This part closes a gas valve's chamber and guides its magnetic plunger, keeping gas away from the coil outside. Heights are from the plane where it clamps a flat spring.

- Valve body: M20 × 1 thread from 1.85 to 7.85 mm; below it a 19 mm bore with a ledge at 0.35 mm for a 15 × 2 mm O-ring; then a 14 mm bore for the spring.
- The spring's rim, 11.6 to 13.9 mm across, must be clamped hard.
- Plunger: 6.8 mm body. Its 8.5 mm collar must stop at 1.45 mm.
- A rubber ring on the plunger, 7.3 mm over its lobes, must enter unharmed.
- A magnetic pole with a 6.94 mm spigot is brazed on at 30.85 mm.
- Outside, a steel sleeve of 8.1 mm bore slides on, and a yoke rests at 8.35 mm.
- It must not carry flux lengthwise.
- 10 bar, 0 to 50 °C; made 2,000 times a year.

Turning flange and tube from one bar of 316L leaves two joints to the outside, the pole's braze and the O-ring. The steel is non-magnetic, so flux has to go through the plunger, and it stands the brazing furnace.

The tube is 7 mm inside and 8 mm outside. Its 0.5 mm wall is part of the magnetic gap, so it is kept thin; at 10 bar it sees 3.5 × 1 / 0.5 = 7 MPa.

Pressure on the 19 mm bore lifts the stem with 284 N, carried by 3.8 mm of thread. The 13.96 mm nose lands on the spring's rim as a hard stop. That fixes the O-ring's room at 1.55 mm, a squeeze of 22%, whatever the torque.

A 12 mm recess, 1.45 mm deep, gives the collar its stop. The tube's mouth opens to 7.6 mm at 30 degrees to the axis and leads the rubber lobes in. Two 2 mm holes in the flange, 12.6 mm apart, take a pin spanner, since the yoke needs a flat top.

The model, in CadQuery:

```python
"""Valve stem."""

from math import radians, tan
import cadquery as cq

LEAD = 0.3
STEM_D = 20
STEM_CORE = 19
STEM_THREAD_Z = 22.2
GLAND_Z = 18.5
STEM_GLAND_H = 1.55
SPRING_Z = 18
SPRING_SEAT = 14
SPRING_T = 0.15
CHAMBER_D = 12
STOP_Z = 19.6
TUBE_ID, TUBE_OD, TUBE_TOP, FLANGE_TOP, TUBE_MOUTH = 7, 8, 49, 26.5, 30  # the mouth leads the lobes in, degrees
SPANNER_HOLES, SPANNER_HOLE = [(0, -6.3), (0, 6.3)], (2, 2.5)


def turned(profile):
    """Revolves an outline of (diameter, z) about z."""
    points = [(0, profile[0][1]), *[(d / 2, z) for d, z in profile], (0, profile[-1][1])]
    return cq.Workplane("XZ").polyline(points).close().revolve(360, (0, 0, 0), (0, 1, 0))


STEM_Z = SPRING_Z + SPRING_T  # the stem's nose clamps the rim of the flat spring
STEM_NOSE = [(d, z - STEM_Z) for d, z in [
    (SPRING_SEAT - 0.04 - 2 * LEAD, STEM_Z), (SPRING_SEAT - 0.04, STEM_Z + LEAD), (SPRING_SEAT - 0.04, GLAND_Z + STEM_GLAND_H),
    (STEM_CORE - 0.3, GLAND_Z + STEM_GLAND_H), (STEM_CORE - 0.3, STEM_THREAD_Z - 0.65), (STEM_D, STEM_THREAD_Z)]]
STEM_NECK = [(d, z - STEM_Z) for d, z in [(STEM_D, FLANGE_TOP - 0.5), (STEM_D - 1, FLANGE_TOP), (TUBE_OD, FLANGE_TOP), (TUBE_OD, TUBE_TOP)]]

mouth = cq.Solid.makeCone(
    TUBE_ID / 2 + LEAD, TUBE_ID / 2, LEAD / tan(radians(TUBE_MOUTH)), pnt=cq.Vector(0, 0, STOP_Z - STEM_Z))

result = (
    turned(STEM_NOSE + STEM_NECK)
    .copyWorkplane(cq.Workplane("XY"))
    .circle(TUBE_ID / 2).cutBlind(TUBE_TOP - STEM_Z)
    .copyWorkplane(cq.Workplane("XY"))
    .circle(CHAMBER_D / 2).cutBlind(STOP_Z - STEM_Z)  # its floor is the armature's non-magnetic stop
    .cut(cq.Workplane(obj=mouth))
    .copyWorkplane(cq.Workplane("XY", origin=(0, 0, FLANGE_TOP - STEM_Z)))
    .pushPoints(SPANNER_HOLES).hole(*SPANNER_HOLE)
)
```
